The fastest compound gear of a small servo spins at 3,320 rpm on a fixed Ø1.5 pin, in grease. Measured from the support on which it stands, there is a ceiling at 5.5 mm. Its input wheel has a hub that surrounds this part from the support up to height 2.4 and brings in 0.07 N·m at stall. Its output goes to a 44-tooth wheel of module 0.3, shifted by -0.4, at height 3.6 to 5.1 and 8.1 mm between axes. Input wheel and pinion must not slip on each other, and 3,000 are wanted a year.

Ten teeth of module 0.3 fit the 8.1 mm centre distance. Shifted by +0.4 they are hardly undercut, and a root circle of Ø2.49 leaves 0.49 mm of steel round the bore.

I hob the teeth in one pass on a 16MnCr5 blank. Over the lower 2.4 mm they are turned down to Ø3.1, and this toothed end is the seat for the input wheel, whose hole has the same form. A key or a flat would not fit in so thin a wall. The step up to the full teeth, Ø3.84, is the stop for the hub, and a bevel at the lower end starts the press.

Full teeth run from 2.4 to 5.15 mm and so cover the mating wheel. A Ø2.4 collar, 0.2 mm high, rubs on the ceiling in place of the tooth ends. The bore is 1.512 mm along the whole 5.35 mm, lapped after hardening and pressing.

CAD program (build123d, mm):

```python
"""First pinion."""

import math
from typing import NamedTuple
from build123d import *

EDGE = 0.25  # edge break
CEILING_Z = 29.6
PEDESTAL_Z = 24.1


class Gear(NamedTuple):
    module: float
    teeth: int
    shift: float
    backlash: float

    @property
    def pitch_d(self):
        return self.module * self.teeth

    @property
    def tip_d(self):
        return self.pitch_d + 2 * self.module * (1 + self.shift)

    @property
    def root_d(self):
        return self.pitch_d - 2 * self.module * (1.25 - self.shift)


class Pin(NamedTuple):
    d: float
    length: float
    drilled: float  # its seats and its gear, before they are sized
    hub_d: float  # the plain end of its gear, here the collar under the ceiling


class Seat(NamedTuple):
    d: float  # of the pinion's turned-down teeth
    pilot_d: float  # of the wheel's hole, before it is broached
    lead: float

    @property
    def mouth_d(self):
        return self.pilot_d + 2 * self.lead


def gear_pair(module, pinion_teeth, wheel_teeth, backlash):
    return Gear(module, pinion_teeth, SHIFT, PINION_BACKLASH), Gear(module, wheel_teeth, -SHIFT, backlash - PINION_BACKLASH)


PRESSURE_ANGLE, SHIFT, PINION_BACKLASH = 20, 0.4, 0.008
FIRST_PINION, SECOND_WHEEL = gear_pair(0.3, 10, 44, 0.05)
SMALL_PIN = Pin(1.5, 9.8, 1.35, 2.4)
PIN_PLAY, GEAR_FLOAT, COLLAR = 0.012, 0.15, 0.2  # the bores are lapped to F7 once the wheels are on
SMALL_SEAT = Seat(3.1, 2.65, 0.35)
FIRST_HUB_Z = 26.5
UP = (Align.CENTER, Align.CENTER, Align.MIN)
DOWN = (Align.CENTER, Align.CENTER, Align.MAX)
GEAR_TOP_Z = CEILING_Z - GEAR_FLOAT


def polar(centre, radius, degrees):
    return centre[0] + radius * math.cos(math.radians(degrees)), centre[1] + radius * math.sin(math.radians(degrees))


def gear_outline(gear):
    """Involute teeth, the first one on +x."""
    def involute(angle):
        return math.tan(angle) - angle

    pressure = math.radians(PRESSURE_ANGLE)
    base, root, tip = gear.pitch_d / 2 * math.cos(pressure), gear.root_d / 2, gear.tip_d / 2
    thickness = gear.module * (math.pi / 2 + 2 * gear.shift * math.tan(pressure)) - gear.backlash
    start = max(base, root)
    radii = [start + (tip - start) * (k / 5) ** 1.5 for k in range(6)]
    flank = [(r, math.degrees(thickness / gear.pitch_d + involute(pressure) - involute(math.acos(min(base / r, 1))))) for r in radii]
    left, right = ([polar((0, 0), r, side * half) for r, half in flank] for side in (1, -1))
    with BuildSketch() as tooth:
        with BuildLine():
            Spline(*right)
            ThreePointArc(right[-1], (tip, 0), left[-1])
            Spline(*left)
            Polyline(left[0], (0, 0), right[0])
        make_face()
        Circle(root - gear.module, mode=Mode.SUBTRACT)
    with BuildSketch() as outline:
        Circle(root)
        with PolarLocations(0, gear.teeth):
            add(tooth.sketch)
    return outline.sketch


def topped_outline(gear, diameter):
    """Teeth that are turned down to a diameter."""
    with BuildSketch() as outline:
        add(gear_outline(gear))
        Circle(diameter / 2, mode=Mode.INTERSECT)
    return outline.sketch


def level(z, outline):
    return Plane.XY.offset(z) * outline


def countersink(mouth_d, hole_d):
    """The 90 degree lead-in of a hole, from z = 0 downward."""
    with BuildPart() as sink:
        Cone(hole_d / 4, mouth_d / 2, mouth_d / 2 - hole_d / 4, align=DOWN)
    return sink.part


def wheel_seat(pinion, seat, length):
    """A pinion's turned-down teeth, from z = 0 down to their lead-in."""
    with BuildPart() as blank:
        Cylinder(seat.d / 2 + seat.lead, length, align=DOWN)
        chamfer(blank.edges().group_by(Axis.Z)[0], 2 * seat.lead)
    with BuildPart() as teeth:
        extrude(topped_outline(pinion, seat.d), -length)
        add(blank.part, mode=Mode.INTERSECT)
    return teeth.part


def pin_bore(pin, length):
    """A gear's bore, from its lead-in at z = 0 upward."""
    with BuildPart() as bore:
        Cylinder((pin.d + PIN_PLAY) / 2, length, align=UP)
        add(countersink(pin.d + 2 * EDGE, pin.d), rotation=(180, 0, 0))
    return bore.part


length, seat_top = GEAR_TOP_Z - PEDESTAL_Z, FIRST_HUB_Z - PEDESTAL_Z
with BuildPart() as pinion:
    extrude(level(seat_top, gear_outline(FIRST_PINION)), length - COLLAR - seat_top)
    with Locations((0, 0, seat_top)):
        add(wheel_seat(FIRST_PINION, SMALL_SEAT, seat_top))
        Cylinder(SMALL_PIN.hub_d / 2, length - seat_top, align=UP)
    add(pin_bore(SMALL_PIN, length), mode=Mode.SUBTRACT)

result = pinion.part
```
